A rotary table finds its zero when a small steel target passes a switch. I need the ring that carries this target round the hub of the worm wheel.

The hub is 99.9 mm in diameter and rises 13.5 mm from the wheel's flat face, which is our datum. At 13.5 mm a bearing begins, and its outer ring stands still, so keep at least 1 mm away. The target is a mild steel strip, 25 mm long and 9 mm high, curved to 56 mm inside radius. It is fixed for good to the ring's rim, with its lower edge on the datum.

The fitter must be able to set the ring to any angle, lock it from the side and set it again years later. Nothing may stand out beyond the rim except the target. It runs in oil at 20 rpm and transmits no torque. We build 600 a year.

The strip fixes the rim at 112 mm. Tack welding holds it for good without holes, so the ring is S355, which welds cold. It is turned from tube, because most of a solid bar would become chips.

The bore is 100 mm. That leaves 0.1 mm of play on the hub, so the ring still turns after the tacks have pulled it slightly. A height of 12 mm stays 1.5 mm below the bearing.

For locking at any angle there are three radial M5 threads, 120 degrees apart and 4.8 mm above the lower face. The wall is 6 mm thick, so a 6 mm set screw bearing on the hub would end only 0.05 mm inside the rim. Such screws vary in length by 0.24 mm either way, so a long one would stand out by 0.19 mm. The screws are therefore 5 mm long, and even the longest ends about 0.8 mm inside the rim. Each thread has a small countersink, and the ring's edges are chamfered by 0.3 mm.

CAD program (OpenSCAD, mm):

```openscad
// Collar.

$fn = 96;

COLLAR_D = 112;
COLLAR_CHAMFER = 0.3;
COLLAR_BORE = 100;
COLLAR_H = 12;
SET_M = 5;
SET_SINK = 5.4;
SET_Z = 4.8;
SET_N = 3;

wall = (COLLAR_D - COLLAR_BORE) / 2;

module chamfered_rectangle(w, h, c) {
    polygon([
        [c, 0], [w - c, 0], [w, c], [w, h - c],
        [w - c, h], [c, h], [0, h - c], [0, c]
    ]);
}

module section() {
    translate([COLLAR_BORE / 2, 0])
        chamfered_rectangle(wall, COLLAR_H, COLLAR_CHAMFER);
}

// Radial screw hole along z, with z = 0 at the collar's outer diameter
module set_screw_hole() {
    translate([0, 0, -wall - 1])
        cylinder(h = wall + 2, d = SET_M);
    cylinder(h = SET_SINK, r1 = 0, r2 = SET_SINK, center = true);
}

difference() {
    rotate_extrude($fn = 360)
        section();
    for (i = [0 : SET_N - 1])
        rotate([0, 0, i * 360 / SET_N])
            translate([COLLAR_D / 2, 0, SET_Z])
                rotate([0, 90, 0])
                    set_screw_hole();
}
```
